The lead of a pool robot carries two floats, so that it stays off the pool floor. Each float is a pair of these shells round a foam core; measure from the cable's axis.
- Cable: 10 mm thick with a soft foamed jacket. The float must not slide along it when the lead is pulled, and must not cut it.
- Foam: two half cores per float, 109 mm long and 20.2 mm in radius with rounded ends, flattened to 34 mm across the joint, which leaves 3.3 mm free on each side.
- Fitted on the finished lead, both plugs already on, by hand and without glue.
- Knocks against the pool's edge; sun, chlorine.
- The float should be no more than 50 mm thick.
- 120,000 shells a year.

The plugs are already on, so the float has to close round the cable from two sides. I make both halves alike: two hooks on one edge, two windows on the other, so a shell turned over fits its twin and one mould makes them all.

The foam gives the lift, so the shell is only a 1.8 mm skin, 44 mm across (45.4 mm over the short ribs along the joint) and 113 mm long with well-rounded ends. Hooks and windows use the free space beside the foam. The hooks are 14 mm wide and catch 0.8 mm into the other wall; polypropylene bends that far without cracking. A lip between the windows keeps the halves from sliding off the hooks sideways.

At each end the bore is 9.6 mm on a 10 mm cable. That 0.4 mm squeeze on the soft jacket is meant to hold the float in place without a clamp. It presses the bore 0.2 mm into the jacket all round, and square edges could cut in where the cable bends at the float or is nipped in the joint. So the bore's edges are rounded to 0.5 mm, at its rims and along the joint. That leaves only 0.8 mm of the 1.8 mm wall at the full squeeze, so the grip is still to be proved: pull the lead through a float with rounded edges before the mould is made, and narrow the bore if it slides. It is injection moulded in UV-stabilised polypropylene, as the plain grade turns brittle in the sun, with one slide for the windows and one for the barbs.

CAD program (build123d, mm):

```python
"""Float shell."""

import math
from build123d import *

DRAFT = 1.5
RIB_DRAFT = 0.6
CABLE_D = 10
FLOAT_R, FLOAT_L, FLOAT_END_R, FLOAT_WALL, FLOAT_CATCH_X, FLOAT_CATCH_W = 22, 113, 16, 1.8, 22, 17
FLOAT_GRIP, BORE_EDGE_R = 0.4, 0.5
SIDES = (1, -1)


def tan(degrees):
    return math.tan(math.radians(degrees))


def drafted(outline, z0, z1, draft=DRAFT):
    """The outline stands at z0 and narrows toward z1."""
    face = outline.faces()[0]
    face = face if face.normal_at().Z > 0 else -face
    way = (0, 0, abs(z1 - z0))
    solid = Solid.extrude_taper(face, way, draft) if draft else Solid.extrude(face, way)
    return Pos(0, 0, z0) * (solid if z1 > z0 else solid.mirror(Plane.XY))


def rounded(w, l, r=0, at=(0, 0)):
    with BuildSketch() as outline:
        with Locations(at):
            RectangleRounded(w, l, r) if r else Rectangle(w, l)
    return outline.sketch


def polygon(points):
    return Face(Wire.make_polygon([(*p, 0) for p in points]))


def block(w, l, z0, z1, at=(0, 0), r=0, draft=0):
    return drafted(rounded(w, l, r, at), z0, z1, draft)


def peg(d, z0, z1, at=(0, 0), draft=0):
    """A round boss or core pin, d across at z0."""
    h, base = abs(z1 - z0), Plane((*at, z0), x_dir=(1, 0, 0), z_dir=(0, 0, z1 - z0))
    return Solid.make_cone(d / 2, d / 2 - h * tan(draft), h, base) if draft else Solid.make_cylinder(d / 2, h, base)


def across(outline, width):
    """An outline of (x, z), drawn out along y to both sides."""
    return Plane.XZ.location * drafted(outline, -width / 2, width / 2, 0)


def capsule(inset):
    """Half of a float, below its seam."""
    with BuildPart() as half:
        Cylinder(FLOAT_R - inset, FLOAT_L - 2 * inset, rotation=(0, 90, 0))
        fillet(half.edges().filter_by(GeomType.CIRCLE), FLOAT_END_R - inset)
        split(bisect_by=Plane.XY, keep=Keep.BOTTOM)
    return half.part


def float_bore(d):
    return Rot(0, 90, 0) * peg(d, -FLOAT_L, FLOAT_L)


r, inside = FLOAT_R, FLOAT_R - FLOAT_WALL
side = lambda points, x, width: Pos(x, 0, 0) * Rot(0, 0, 90) * across(polygon(points), width)
standing = lambda points, x, width: (side(points, x, width + 1) & block(width, 3 * r, -12, 7, (x, 0), draft=RIB_DRAFT)).solid()
with BuildPart() as shell:
    add(capsule(0))
    for x in (-FLOAT_CATCH_X, FLOAT_CATCH_X):
        add([side([(s * (r - 1), 0), (s * (r + 0.7), 0), (s * (r + 0.5), -2.5), (s * (r - 1), -2.5)], x, FLOAT_CATCH_W) for s in SIDES])
    add(capsule(FLOAT_WALL), mode=Mode.SUBTRACT)
    add(float_bore(CABLE_D - FLOAT_GRIP), mode=Mode.SUBTRACT)
    # round edges spare the cable's jacket, at the bore's rims and then along the joint
    fillet([e for e in shell.edges().filter_by(GeomType.CIRCLE) if e.radius < CABLE_D / 2], BORE_EDGE_R)
    # the rods that shape the joint's edges stand just proud of the faces, so that they cut cleanly
    y, z, rod = (CABLE_D - FLOAT_GRIP) / 2 + BORE_EDGE_R - 0.04, 0.01 - BORE_EDGE_R, float_bore(2 * BORE_EDGE_R)
    add(side([(-y, z), (y, z), (y, 1), (-y, 1)], 0, FLOAT_L + 2) - Pos(0, y, z) * rod - Pos(0, -y, z) * rod, mode=Mode.SUBTRACT)
    # a lip between the windows keeps the other half from sliding off the hooks
    add(standing([(-inside - 0.5, -5), (-inside - 0.5, 0), (0.1 - inside, 0), (0.4 - inside, 2.5), (1.5 - inside, 2.5), (1.7 - inside, -9)], 0, FLOAT_CATCH_W - 5))
    for x in (-FLOAT_CATCH_X, FLOAT_CATCH_X):
        # two hooks on one side, two windows on the other: both halves come from one mould
        hook = [(inside - 3, -11.5), (inside + 0.5, -5), (inside + 0.5, 0), (inside - 1.4, 0), (inside - 1.4, 3.2), (inside + 0.55, 3.2), (inside + 0.45, 3.7), (inside - 1.7, 6), (inside - 2.8, 6)]
        add(standing(hook, x, FLOAT_CATCH_W - 3))
        add(side([(-r - 2, -3.1), (2.5 - inside, -3.1), (2.5 - inside, -6.5), (-r - 2, -6.8)], x, FLOAT_CATCH_W - 2), mode=Mode.SUBTRACT)
        add(side([(r - 1, -3.1), (r + 2, -3.1), (r + 2, -8), (r - 1.3, -8)], x, FLOAT_CATCH_W - 2), mode=Mode.SUBTRACT)
        add(block(FLOAT_CATCH_W - 2, 3, -r, 4 - r, (x, -7), draft=1), mode=Mode.SUBTRACT)

result = shell.part
```
